Each end of a spindle motor's magnet rotor needs a part that closes off the magnets axially and lets the rotor be corrected for balance, at up to 42,000 rpm. Taking the front end of the 120 mm long rotor sleeve as zero, the two parts sit at -10 to 0 mm and from 120 mm on, both on a shaft ground to 38.06 mm; the front one meets a 44 mm shaft shoulder at -10 mm, while behind the rear one the seat ends at 131 mm and the shaft drops to 36 mm. The magnets fill the space from 43 to 50 mm diameter, a carbon-fibre band of 49.89 mm bore is pushed over the rear part onto them, the fixed winding resin round everything has a 54 mm bore, and 600 parts are needed a year.

These rings touch the ends of the magnets, so they must not be magnetic: steel would lead flux from pole to pole past the air gap. Titanium grade 5 is non-magnetic and strong, and the ring is simply turned, drilled and tapped.

The 38 mm bore is shrunk on with 0.06 mm. At 42,000 rpm the rim runs at 110 m/s, and the bore opens by at most 4,430 × 110² / 114e9 × 38 = 0.018 mm, so the ring stays tight.

The outside is 50 mm, level with the magnets, so the band can pass. A 0.4 mm chamfer brings the edge down to 49.2 mm, which lets the band start.

Sixteen M3 holes, 5.5 mm deep, take balancing screws. At 22 mm radius they leave 1.5 mm of wall on either side. One weak spot: the 44 mm shoulder covers the inner half of the front ring's holes, so that end has to be corrected by grinding the rim.

The model, in build123d:

```python
"""Balance ring.

z = 0 is the outer face, with the holes, and z points to the magnets. That face lies at -10 mm on the front ring, and at 130 mm on the rear ring, which is turned over.
"""

from math import cos, inf, radians, sin, tan
from typing import NamedTuple
from build123d import *

EDGE = 0.4  # chamfer on turned edges


class Step(NamedTuple):
    """One length of a turned face, up to z = to: plain, tapering to d2, or threaded."""
    d: float
    to: float
    edges: tuple = (EDGE, EDGE)
    d2: float = 0
    pitch: float = 0


class Turned(NamedTuple):
    start: float
    outside: list
    inside: list
    grooves: list = []
    recesses: list = []  # grooves in the bore
    reliefs: list = []  # shallow ones with ramps, which let O-rings pass a cross hole


class Holes(NamedTuple):
    """Holes along the axis from the face at z, toward +z if depth is positive. kind: drill, flat, bore, ream, sink or gun."""
    name: str
    places: list
    z: float
    depth: float
    d: float
    kind: str = "drill"
    pitch: float = 0  # tapped to depth, and drilled three pitches further


def evenly(count, first=0):
    return [first + 360 * k / count for k in range(count)]


def ring(radius, *angles):
    return [(radius * cos(radians(a)), radius * sin(radians(a))) for a in angles]


BODY_D = 120
RAMP = 18
ROTOR_BORE = 38
MAGNET_D = 50
BALANCE_L = 10
BALANCE_RING = Turned(0, [Step(MAGNET_D, BALANCE_L)], [Step(ROTOR_BORE, BALANCE_L, (0.6, 0.6))])
BALANCE_HOLES = [Holes("balancing holes M3", ring(22, *evenly(16)), 0, 5.5, 3, pitch=0.5)]
UP = (Align.CENTER, Align.CENTER, Align.MIN)
TURNED_OVER = Rot(180, 0, 0)


def outline(start, steps, side):
    """(radius, z) along a stepped outside (side 1) or bore (side -1), with its proud corners chamfered."""
    points = []
    for before, step, after in zip([None, *steps], steps, [*steps[1:], None]):
        z, r0, r1 = before.to if before else start, step.d / 2, (step.d2 or step.d) / 2
        slope = (r1 - r0) / (step.to - z)
        rise = side * (r0 - (before.d2 or before.d) / 2) if before else inf
        fall = side * (r1 - after.d / 2) if after else inf
        c0, c1 = (max(0, min(edge, height)) for edge, height in zip(step.edges, (rise, fall)))
        points += [(r0 - side * c0, z), (r0 + slope * c0, z + c0), (r1 - slope * c1, step.to - c1), (r1 - side * c1, step.to)]
    return list(dict.fromkeys((round(r, 4), round(z, 4)) for r, z in points))


def ramped(groove):
    """(radius, z) along a relief in a bore, from 1 below its floor on one ramp to the same on the other."""
    return [(groove.d / 2 - below, groove.z + way * (groove.width / 2 + below / tan(radians(RAMP)))) for way, below in ((-1, 1), (-1, 0), (1, 0), (1, 1))]


def half_section(shape):
    with BuildSketch(Plane.XZ) as sketch:
        Polygon(*outline(shape.start, shape.outside, 1), *outline(shape.start, shape.inside, -1)[::-1], align=None)
        for grooves, side in ((shape.grooves, Align.MIN), (shape.recesses, Align.MAX)):
            for groove in grooves:
                with Locations((groove.d / 2, groove.z)):
                    Rectangle(BODY_D, groove.width, align=(side, Align.CENTER), mode=Mode.SUBTRACT)
        for groove in shape.reliefs:
            Polygon(*ramped(groove), align=None, mode=Mode.SUBTRACT)
    return sketch.sketch


def point_length(d, angle=140):
    return d / 2 / tan(radians(angle / 2))


def twist_drill(d, depth, angle=140):
    Cylinder(d / 2, depth, align=UP, mode=Mode.SUBTRACT)
    with Locations((0, 0, depth)):
        Cone(d / 2, 0, point_length(d, angle), align=UP, mode=Mode.SUBTRACT)


def drill(patterns):
    for holes in patterns:
        depth, way = abs(holes.depth), Rot() if holes.depth > 0 else TURNED_OVER
        with Locations(*[Pos(x, y, holes.z) * way for x, y in holes.places]):
            if holes.kind == "sink":
                Cone(holes.d / 2, 0, depth, align=UP, mode=Mode.SUBTRACT)
            elif holes.kind == "drill" and not holes.pitch:
                twist_drill(holes.d, depth)
            else:
                Cylinder(holes.d / 2, depth, align=UP, mode=Mode.SUBTRACT)
            if holes.pitch:
                twist_drill(core(holes.d, holes.pitch), depth + 3 * holes.pitch)


def core(d, pitch):
    """The stock drill for a thread."""
    return round(d - pitch + 0.001, 1)


def radial(angle, radius, z):
    return Rot(0, 0, angle) * Pos(radius, 0, z) * Rot(0, 90, 0)


def cross_drill(holes):
    for hole in holes:
        with Locations(radial(hole.angle, hole.outer, hole.z) * TURNED_OVER):
            twist_drill(hole.d, hole.outer - hole.inner, 118)
            if hole.thread:
                Cylinder(hole.thread / 2, hole.thread_depth, align=UP, mode=Mode.SUBTRACT)
            if hole.sink:
                Cone(hole.sink / 2, 0, hole.sink / 2, align=UP, mode=Mode.SUBTRACT)


def flats(across, low, high):
    with Locations((0, 0, low)), PolarLocations(across, 2, 90):
        Box(across, 2 * across, high - low, align=UP, mode=Mode.SUBTRACT)


shape = BALANCE_RING
holes = BALANCE_HOLES
cross = ()
spanner = None

with BuildPart() as piece:
    revolve(half_section(shape), Axis.Z)
    drill(holes)
    cross_drill(cross)
    if spanner:
        flats(*spanner)

result = piece.part
```
